Inside a tracked robot's hull, one piece has to hold the battery and both track motors. Datum: hull centre line (x = 0), y rearward, z up.

- Side walls: 2 mm thick, inner faces at x = ±68. Each has a slot from y 4 to 36 and z -1 to 3, M3 holes at (y,z) = (13,48) and (72,13), and a 26 mm round window on the motor's axis, which clears its shaft, boss and screw heads. The walls go on from the sides, after this piece.
- Motors: one at each wall, axis at (59,27), 25 mm across, reaching 55 mm inward. Each has a 7 mm boss and two M3 threads 17 mm apart along y. Peak torque is 0.46 N m.
- Battery: 68 x 56 x 19 mm, 150 g, standing on edge with its long side across the hull, centred on x = -26. Its front face is at y = 5, against a 3.5 mm hook-and-loop pad. A 12 mm strap goes round it.

The battery and motors must lift out upward. There is no welding. Dry indoor use; 3,000 a year.

Battery and motors need a front wall, a floor and two end walls, open at the top. All come from one laser-cut blank: the floor and the end walls are each bent back from the front wall, so no corner needs a weld.

The loads are small. Peak torque on two screws 17 mm apart is 0.46 / 0.017 = 27 N each, so 1.5 mm 5052-H32 is enough. The end walls lie flat against the hull and take the two M3 screws there, in 3.6 mm holes that allow for the bends' error. They run 77 mm back to reach behind the motor, and each has a 7.3 mm hole for its boss.

The floor is free of the end walls and hangs on its bend. That is ample for the battery: 1.5 N at 14.5 mm from the front wall is 22 N mm, or 0.5 MPa across the bend's 124 mm. A 30 mm tongue on each side passes into the hull's slot with 1 mm to spare below, and catches the floor if a knock bends it down. The front wall is 36 mm high, which backs the pad but leaves the battery's top free to grasp. A slot in the floor, just behind the battery, takes the strap.

The part in FreeCAD (millimetres):

```python
"""Battery box. The front wall's outer face lies on y = 0 and the floor's underside on z = 0; floor and end walls are bent back from the front wall."""

import math

import FreeCAD as App
import Part
from FreeCAD import Vector

T = 2  # the hull's side plates; the box has its own sheet, BOX_T. The inside bend radius is one thickness
M3_HOLE = 3.3
SLOT = 3.4
HULL = 70  # outer face of a side plate
INSIDE = HULL - T
SPROCKET = (123, 59)
TONGUE_SLOT = (68, 100)
BOX_AT, BOX_T, BOX_FRONT = (64, 32), 1.5, 36  # the box's origin in the robot's own (y, z), in which SPROCKET, TONGUE_SLOT and BOX_SCREWS are given too; its sheet; and the height of its front wall
BOX_FLOOR, BOX_END = 40, (77, 53)  # length of the floor; length and height of an end wall
BOX_SCREWS = [(77, 80), (136, 45)]
MOTOR_BOSS = 7
MOTOR_HOLES = 17
BATTERY = (68, 56, 19)
BATTERY_X = -26
STRAP_W = 12
TAPE_T = 3.5
BATTERY_BACK = BOX_T + TAPE_T + BATTERY[2]


def outline(*corners):
    """A face through corners (x, y), or (x, y, radius) where they are rounded."""
    points = [Vector(c[0], c[1], 0) for c in corners]
    turns = []
    for i, (p, c) in enumerate(zip(points, corners)):
        if len(c) == 3:
            radius = c[2]
            back = (points[i - 1] - p).normalize()
            ahead = (points[(i + 1) % len(points)] - p).normalize()
            half = back.getAngle(ahead) / 2
            reach = radius / math.tan(half)
            middle = p + (back + ahead).normalize() * (radius / math.sin(half) - radius)
            turns.append((p + back * reach, middle, p + ahead * reach))
        else:
            turns.append((p,))
    edges = []
    for i, turn in enumerate(turns):
        edges.append(Part.LineSegment(turns[i - 1][-1], turn[0]).toShape())
        if len(turn) == 3:
            edges.append(Part.Arc(*turn).toShape())
    return Part.Face(Part.Wire(edges))


def symmetric(*half):
    """An outline from its corners on the +x side."""
    return outline(*half, *[(-c[0], *c[1:]) for c in reversed(half) if c[0]])


def holes(points, d):
    return [Part.makeCylinder(d / 2, BOX_T, p) for p in points]


def bend(start, end, out, up, t=T):
    """A right-angle bend on the edge start-end of a plate's outer face: it leaves along out and turns toward up."""
    start, end, out, up = Vector(*start), Vector(*end), Vector(*out), Vector(*up)
    centre, slant = start + up * (2 * t), (out - up).normalize()
    rim = Part.Wire([Part.Arc(start, centre + slant * (2 * t), centre + out * (2 * t)).toShape(),
                     Part.LineSegment(centre + out * (2 * t), centre + out * t).toShape(),
                     Part.Arc(centre + out * t, centre + slant * t, centre - up * t).toShape(),
                     Part.LineSegment(centre - up * t, start).toShape()])
    return Part.Face(rim).extrude(end - start)


def along_x(x):
    """The placement across X at x; its own x and y become y and z."""
    return App.Placement(Vector(x, 0, 0), App.Rotation(Vector(1, 1, 1), 120))


MOTOR_SCREWS = [(-MOTOR_HOLES / 2, 0), (MOTOR_HOLES / 2, 0)]

t, root, (long, high) = BOX_T, 2 * BOX_T, BOX_END
edge, sill = INSIDE - root, 2 * root
floor = edge - root
tongue = (TONGUE_SLOT[0] + 1 - BOX_AT[0], TONGUE_SLOT[1] - 1 - BOX_AT[0])
box_at = Vector(*BOX_AT, 0)
motor = Vector(*SPROCKET, 0) - box_at

front = symmetric((floor, root), (floor, sill, t), (edge, sill), (edge, BOX_FRONT)).extrude(Vector(0, 0, -t))
front = front.rotated(Vector(0, 0, 0), Vector(1, 0, 0), 90)
parts = [bend((-floor, 0, root), (floor, 0, root), (0, 0, -1), (0, 1, 0), t)]

bottom = symmetric((floor, root), (floor, tongue[0], 1), (HULL, tongue[0], 1), (HULL, tongue[1], 1), (floor, tongue[1], 1), (floor, BOX_FLOOR, 2)).extrude(Vector(0, 0, t))
a, r = (STRAP_W + 1) / 2, SLOT / 2
strap = Part.Wire([Part.LineSegment(Vector(-a, -r, 0), Vector(a, -r, 0)).toShape(),
                   Part.Arc(Vector(a, -r, 0), Vector(a + r, 0, 0), Vector(a, r, 0)).toShape(),
                   Part.LineSegment(Vector(a, r, 0), Vector(-a, r, 0)).toShape(),
                   Part.Arc(Vector(-a, r, 0), Vector(-a - r, 0, 0), Vector(-a, -r, 0)).toShape()])  # for the strap
slot = Part.Face(strap).extrude(Vector(0, 0, t))
parts.append(bottom.cut(slot.translated(Vector(BATTERY_X, BATTERY_BACK + SLOT / 2, 0))))

wall = outline((root, sill), (long, sill, 5), (long, motor.y + 16, 6), (motor.x - 16, high, 10), (2 * root, high, 5), (2 * root, BOX_FRONT, t), (root, BOX_FRONT)).extrude(Vector(0, 0, t))
wall = wall.cut(holes([motor], MOTOR_BOSS + 0.3)  # boss and screws of a 25 mm gearmotor
                + holes([motor + Vector(*p, 0) for p in MOTOR_SCREWS], M3_HOLE)
                + holes([Vector(*p, 0) - box_at for p in BOX_SCREWS], M3_HOLE + 0.3))
for side in (-1, 1):
    parts.append(bend((side * edge, 0, sill), (side * edge, 0, BOX_FRONT), (side, 0, 0), (0, 1, 0), t))
    parts.append(wall.transformed(along_x(side * (INSIDE - t / 2) - t / 2).toMatrix()))

result = front.multiFuse(parts).removeSplitter()
Part.show(result)
```
